Guests should see their food through the lid of our serving robot. Heights are from the lid's rim, radii from the robot's axis.

Plates reach 318 mm radius, with food up to 120 mm high. A stiffening hoop of 352.6 mm outside radius is bonded inside the rim; behind, it is cut back to 330 mm from the axis over a width of 168 mm, clear of the hinge. At the rear, a hinge plate 138 mm wide lies on the lid from outside. Its flat face is 348 mm from the axis at 9.5 mm height and leans inward by 3 degrees. The hinge barrel, 10 mm in radius, lies at 349 mm and 9.5 mm height. Four M4 screws pass at x ±52, 24 and 70 mm above the barrel's axis, and a switch nut 22 mm across at x 0, 60 mm above it.

In front, a handle takes four 3.5 mm screws from inside, 7 degrees to each side, 33 and 71 mm up, and two 2.5 mm cables at the middle, 33 mm up. It is lifted with up to 50 N. Steam inside, daily wiping, 200 a year.

The lid is one deep, clear shell over 700 mm across, so I vacuum form it over a polished plug. Smoked PETG is tougher than acrylic round drilled holes, and this lid hangs on screws at both ends. The wall is 3 mm.

At 356 mm outside radius it slips over the hoop with 0.1 to 0.4 mm for adhesive. It is 166 mm high, with 3 degrees of draft and a 72 mm shoulder, which still leaves about 150 mm of height at the plates' outer edge.

The rear has a flat, formed in and leaning with the draft. At 348 mm from the axis it comes out about 145 mm wide, enough for the hinge plate. Below it a notch 139 mm wide and 20 mm high clears the barrel.

The M4 holes are 5.5 mm, to take up the forming's spread. A 24 mm hole passes the switch nut. For the handle there are four 4 mm holes, and one of 8 mm for its cables.

The model, in FreeCAD:

```python
"""Dome. Here z counts from the robot's floor, so the lid's rim lies at z = 534; the front looks along -y."""

import math
import FreeCAD as App
import Part
from FreeCAD import Vector

HEIGHT = 700
RIM_R = 356
DRAFT = 3  # degrees
TRIM = 10  # a formed wall runs on this far past its rim before it is trimmed
DOME_Z, DOME_T = 534, 3
DOME_ROUND = 72
POD_Z = 586
POD_SCREW_AZ, POD_SCREW_DZ, POD_SCREW_HOLE, POD_WIRE_HOLE = 7, 19, 4, 8
HINGE_Y = 349
HINGE_Z = 543.5
HINGE_R = 10
LEAF_W = 138
LEAF_FACE = -1
NOTCH_W, NOTCH_Z = LEAF_W + 1, HINGE_Z + HINGE_R + 0.5  # in the dome, for the barrel
LEAF_SCREWS = [(x, z) for x in (-52, 52) for z in (24, 70)]
CLEAR = {3: 3.4, 4: 4.5, 5: 5.5, 6: 6.6, 8: 9}  # ISO 273 medium
STOP_H = 60
STOP_WAY = 24
SIDES = (-1, 1)
X_AXIS, Z_AXIS = Vector(1, 0, 0), Vector(0, 0, 1)


def sin(degrees):
    return math.sin(math.radians(degrees))


def cos(degrees):
    return math.cos(math.radians(degrees))


def tan(degrees):
    return math.tan(math.radians(degrees))


def polar(r, azimuth):
    return r * sin(azimuth), -r * cos(azimuth)


def rod(d, z0, z1, x=0, y=0):
    return Part.makeCylinder(d / 2, z1 - z0, Vector(x, y, z0))


def slab(w, l, z0, z1, x=0, y=0):
    return Part.makeBox(w, l, z1 - z0, Vector(x - w / 2, y - l / 2, z0))


def placed(shape, placement):
    return shape.transformed(placement.toMatrix())


def spun(inset=0):
    """All that lies inside a shell's face."""
    # centre of the round between wall and top
    r = RIM_R - (DOME_ROUND + (HEIGHT - DOME_ROUND - DOME_Z) * sin(DRAFT)) / cos(DRAFT)
    z = HEIGHT - DOME_ROUND
    arm = DOME_ROUND - inset

    def on_round(angle):
        return Vector(r + arm * cos(angle), 0, z + arm * sin(angle))

    first = Vector(RIM_R + TRIM * sin(DRAFT) - inset * cos(DRAFT), 0,
                   DOME_Z - TRIM * cos(DRAFT) - inset * sin(DRAFT))
    wall_end = on_round(DRAFT)
    last = Vector(r, 0, HEIGHT - inset)
    top, bottom = Vector(0, 0, last.z), Vector(0, 0, first.z)
    wire = Part.Wire([
        Part.LineSegment(first, wall_end).toShape(),
        Part.Arc(wall_end, on_round((DRAFT + 90) / 2), last).toShape(),
        Part.LineSegment(last, top).toShape(),
        Part.LineSegment(top, bottom).toShape(),
        Part.LineSegment(bottom, first).toShape(),
    ])
    solid = Part.Face(wire).revolve(Vector(0, 0, 0), Z_AXIS, 360)
    return solid.rotated(Vector(0, 0, 0), Z_AXIS, 135)


def dome_hole(d, azimuth, z):
    """A drill square to the dome's wall at that place."""
    out = Vector(*polar(cos(DRAFT), azimuth), sin(DRAFT))
    at = Vector(*polar(RIM_R - (z - DOME_Z) * tan(DRAFT), azimuth), z)
    return Part.makeCylinder(d / 2, 15, at - out * 10, out)


HINGE = App.Placement(Vector(0, HINGE_Y, HINGE_Z), App.Rotation(X_AXIS, DRAFT))


def dome_body(inset=0):
    """The dome's inside or outside, with the flat that the hinge leaf lies on."""
    flat = slab(300, 40, -40, 200, 0, LEAF_FACE - inset + 20)
    return spun(inset).cut(placed(flat, HINGE)).removeSplitter()


def make_dome():
    dome = dome_body().cut(dome_body(DOME_T))
    dome = dome.common(slab(3 * RIM_R, 3 * RIM_R, DOME_Z, HEIGHT))
    dome = dome.cut(slab(NOTCH_W, 40, DOME_Z - 1, NOTCH_Z, 0, HINGE_Y))

    leaf = HINGE * App.Placement(Vector(0, 0, 0), App.Rotation(X_AXIS, 90))
    holes = [placed(rod(CLEAR[5], -5, 15, x, z), leaf) for x, z in LEAF_SCREWS]
    holes.append(placed(rod(STOP_WAY, -5, 15, 0, STOP_H), leaf))
    for i in SIDES:
        for j in SIDES:
            holes.append(dome_hole(POD_SCREW_HOLE, i * POD_SCREW_AZ, POD_Z + j * POD_SCREW_DZ))
    holes.append(dome_hole(POD_WIRE_HOLE, 0, POD_Z - POD_SCREW_DZ))
    for hole in holes:
        dome = dome.cut(hole)
    return dome.removeSplitter()


result = make_dome()
Part.show(result)
```
